A robot's hull is 480 mm wide and 760 long, and its top must keep out water jets (IP65). Measured from the hull's middle, the flat rim has two openings of 436 × 330 mm, centred 190 mm ahead and behind, with 10 mm corners. A flat lid covers the front half and a hood the rear half, with a 1 mm joint between them across the middle. Along its sides the hood stands on 3 mm edges, 227 to 230 mm from the centre line. Twenty M5 screws, each with a sealing ring under its head, hold both: at x ±55 and ±165 in rows at y ±12.5 and ±367.5, and at x ±229, y −130 and −250 on the lid's side. Round each stands a metal ring, 10 mm across and 2 mm high, that sets the gap. Design the seal for this gap; 20 are needed a year.

Rings hold the gap at 2 mm, so the seal has to be soft and thicker than that. I take closed-cell EPDM foam 3 mm thick: it is squeezed by a third, and water can't soak through it. It is cut flat from sheet.

One piece covers the whole rim. Two separate frames would put a butt joint right under the 1 mm joint of lid and hood; here an unbroken bar 50 mm wide lies under it, 25 mm for each opening. The side rails are 22 mm wide, so the hood's 3 mm edges land well inside them.

The twenty holes are 10 mm, the size of the rings, so the foam keeps the rings in place while the lid is put on. Beside each hole 6 mm of foam is left on the side rails, and 7.5 mm between hole and opening on the cross bars.

The part in build123d (millimetres):

```python
"""Deck gasket."""

from build123d import *

BOX_W = 480
BOX_L = 760
GASKET_T = 3
LIMITER_D = 10
TAIL_Y = BOX_L / 2
RAIL_W, BAR_W = 22, 25
SCREW_XS = (-165, -55, 55, 165)
LID_HOLES = [(x, y) for y in (-TAIL_Y + BAR_W / 2, -BAR_W / 2) for x in SCREW_XS] + [(s * (BOX_W - RAIL_W) / 2, y) for s in (-1, 1) for y in (-250, -130)]
HOOD_HOLES = [(x, y) for y in (BAR_W / 2, TAIL_Y - BAR_W / 2) for x in SCREW_XS]


def rim_outline(plane):
    """The outline of the hull's rim, with the openings under lid and hood."""
    with BuildSketch(plane) as sketch:
        Rectangle(BOX_W, BOX_L)
        with GridLocations(0, TAIL_Y, 1, 2):
            RectangleRounded(BOX_W - 2 * RAIL_W, TAIL_Y - 2 * BAR_W, 10, mode=Mode.SUBTRACT)
    return sketch.sketch


with BuildPart() as part:
    extrude(rim_outline(Plane.XY), GASKET_T)
    with Locations(LID_HOLES + HOOD_HOLES):
        Hole(LIMITER_D / 2)

result = part.part
```
